A lead nut moves this part along a 6 mm screw, and it pulls on three finger holders to close a gripper. The datum is the top of the nut's flange, on the screw's axis: the nut's barrel rises 7.5 mm at 8 mm diameter, and the flange, 22 mm wide and 3.5 mm thick, has four M3 threads on a 16 mm circle; the holders' cheeks, 20 mm apart, turn on M3 screws 18 mm out and 10 mm up, at 120° to each other, one of them along −x. At x −16, y 5 it must press a switch lever at a point adjustable from 1.4 to 5 mm below the datum; a stall puts 50 N upward and 45 N inward on each pivot, the screw adds 0.13 N m of torque with only the holders to resist it, and 150 are needed a year.

The loads are modest and the part stands clear of the motor, so I print it solid in PETG, on the face that seats on the nut. The nut's bore and the pivots are then drilled to size.

- **Body:** 25 mm across and 11 mm high, with an 8.2 mm bore round the barrel. Four 6 mm counterbores leave 4.5 mm under the screw heads, so M3 × 8 screws use exactly the flange's 3.5 mm.
- **Lugs:** 19.4 mm wide, which leaves 0.3 mm a side between the cheeks. That width resists the screw's torque, with 0.13 / (3 × 0.018) = 2.4 N on each lug. Their outer flanks lean out by 20° at most from vertical and need no support.
- **Switch point:** a 3 mm hole, 6.5 mm deep, takes a melted-in M2 insert. It also leaves room for a 6 mm trip screw turned fully in.

CAD program (CadQuery, mm):

```python
"""Hub. It rides on the lead nut and carries the holders' inner pivots."""

from math import cos, radians, sin, sqrt
import cadquery as cq

NUT_CIRCLE = 16
BARREL_D = 8
M3_CLEAR = 3.4
PIVOT_HOLE = 3.2
HEAD_BORE = 6
SIDE_PLAY = 0.3
LEAD_IN = 0.5
FINGER_ANGLES = (180, 300, 60)
HUB_PIVOT_R = 18
LUG_W = 20
HUB_D, HUB_H = 25, 11
HUB_PIVOT_H, HUB_LUG_R = 10, 4.5
HUB_LUG_W = LUG_W - 2 * SIDE_PLAY
HUB_NECK_W, HUB_NECK_R, HUB_FLARE_R = 14, 10, 13
HUB_LUG_LEAN = 20
HUB_LUG_FOOT = 19.5
HUB_SEAT = 4.5
BARREL_PLAY = 0.2
TRIP_AT = (-16, 5)
INSERT_D = 3
INSERT_HOLE_L = 6.5


lean = radians(HUB_LUG_LEAN)
flank = (HUB_PIVOT_R + HUB_LUG_R * cos(lean), HUB_PIVOT_H - HUB_LUG_R * sin(lean))
shoulder = (HUB_PIVOT_R - sqrt(HUB_LUG_R**2 - (HUB_H - HUB_PIVOT_H) ** 2), HUB_H)
half = [(HUB_NECK_R, HUB_NECK_W / 2), (HUB_FLARE_R, HUB_LUG_W / 2), (HUB_PIVOT_R + HUB_LUG_R + 1, HUB_LUG_W / 2)]
outline = (
    cq.Workplane("XY")
    .polyline([(x, -y) for x, y in half] + half[::-1])
    .close()
    .extrude(HUB_PIVOT_H + HUB_LUG_R + 1)
)
lug = (
    cq.Workplane("XZ")
    .moveTo(HUB_NECK_R, 0)
    .lineTo(HUB_LUG_FOOT, 0)
    .lineTo(*flank)
    .threePointArc((HUB_PIVOT_R, HUB_PIVOT_H + HUB_LUG_R), shoulder)
    .lineTo(HUB_NECK_R, HUB_H)
    .close()
    .moveTo(HUB_PIVOT_R, HUB_PIVOT_H)
    .circle(PIVOT_HOLE / 2)
    .extrude(HUB_LUG_W / 2, both=True)
    .faces("|Y")
    .edges("%CIRCLE")
    .chamfer(LEAD_IN)
    .intersect(outline)
)

hub = (
    cq.Workplane("XY")
    .circle(HUB_D / 2)
    .circle((BARREL_D + BARREL_PLAY) / 2)
    .extrude(HUB_H)
    .faces("<Z")
    .edges(cq.selectors.RadiusNthSelector(0))
    .chamfer(LEAD_IN)
)
for a in FINGER_ANGLES:
    hub = hub.union(lug.rotate((0, 0, 0), (0, 0, 1), a))
hub = (
    hub.copyWorkplane(cq.Workplane("XY", origin=(0, 0, HUB_H)))
    .polarArray(NUT_CIRCLE / 2, 45, 360, 4)
    .cboreHole(M3_CLEAR, HEAD_BORE, HUB_H - HUB_SEAT, depth=HUB_H)
)
# Hole for the trip screw's insert
hub = hub.cut(cq.Workplane("XY").moveTo(*TRIP_AT).circle(INSERT_D / 2).extrude(INSERT_HOLE_L))

result = hub
```
